Battery cells stand in a row and are joined in series. This part connects the poles of two neighbours.

Datum: the plane of the pole tops, midway between the two poles.

- Poles: aluminium, 16 mm across, 51 mm apart, level.
- Current: 59 A continuous, at no more than 1.7 A/mm².
- The cells swell and shrink in service, so the distance between the poles changes slightly. The joints must not take that strain.
- Midway stands a plastic saddle, 1.6 mm thick, its top 4 mm above the datum. Two 3 mm pegs rise from it, 7 mm to each side of the line through the poles, and place the part before it is joined.
- The joint is permanent and its resistance must stay low for years.
- 560,000 a year.

A permanent joint to aluminium poles points to a laser weld, aluminium to aluminium. The link is therefore soft, pure 1350 strip, left bare.

It is 30 × 2 mm in section. The narrowest place is across the two peg holes: (30 − 2 × 3.4) × 2 = 46.4 mm², which carries 59 / 46.4 = 1.27 A/mm².

A straight strip would pass every movement of the cells into the welds. The middle is raised 4 mm into an arch with 45° flanks, which can flex instead. Its underside also rests on the saddle at exactly that height, and the pegs enter holes with 0.4 mm of play.

The flat ends run 12 mm past each pole's centre, so they cover the whole 16 mm pole. A 4 mm hole over the centre shows the laser where the pole really is.

More than half a million a year justifies a progressive die, which pierces, notches, forms the arch and parts each link from strip.

CAD program (CadQuery, mm):

```python
"""Cell link."""

import math

import cadquery as cq

CELL_T = 50
PAD_T = 1
CELL_PITCH = CELL_T + PAD_T
LINK_PEGS = 14
BAR_W = 30
BAR_T = 2
BAR_END = 12
ARCH_H = 4
ARCH_L = 12
SIGHT_D = 4
CARRIER_PEG_D = 3


def arched_link(pitch):
    """Joins two poles; the arch lets the cells swell, the sight holes guide the laser."""
    reach, crown = pitch / 2 + BAR_END, ARCH_L / 2
    foot = crown + ARCH_H
    mitre = BAR_T / 2 * math.tan(math.radians(22.5))
    top = BAR_T + ARCH_H

    lower = [(-reach, 0), (-foot + mitre, 0), (-crown + mitre, ARCH_H)]
    lower += [(-x, z) for x, z in reversed(lower)]
    upper = [(-reach, BAR_T), (-foot - mitre, BAR_T), (-crown - mitre, top)]
    upper += [(-x, z) for x, z in reversed(upper)]

    def bends(*heights):
        return lambda e: abs(e.Center().x) < pitch / 2 and any(abs(e.Center().z - z) < 1e-4 for z in heights)

    link = (
        cq.Workplane("XZ", origin=(0, BAR_W / 2, 0))
        .polyline(lower + upper[::-1])
        .close()
        .extrude(BAR_W)
    )
    link = link.edges("|Y").filter(bends(BAR_T, ARCH_H)).fillet(BAR_T)
    link = link.edges("|Y").filter(bends(0, top)).fillet(2 * BAR_T)
    link = link.edges("|Z").filter(lambda e: abs(e.Center().x) > pitch / 2).fillet(3)
    return (
        link.copyWorkplane(cq.Workplane("XY", origin=(0, 0, top)))
        .rarray(pitch, 1, 2, 1)
        .hole(SIGHT_D)
    )


result = (
    arched_link(CELL_PITCH)
    .copyWorkplane(cq.Workplane("XY", origin=(0, 0, BAR_T + ARCH_H)))
    .rarray(1, LINK_PEGS, 1, 2)
    .hole(CARRIER_PEG_D + 0.4)
)
```
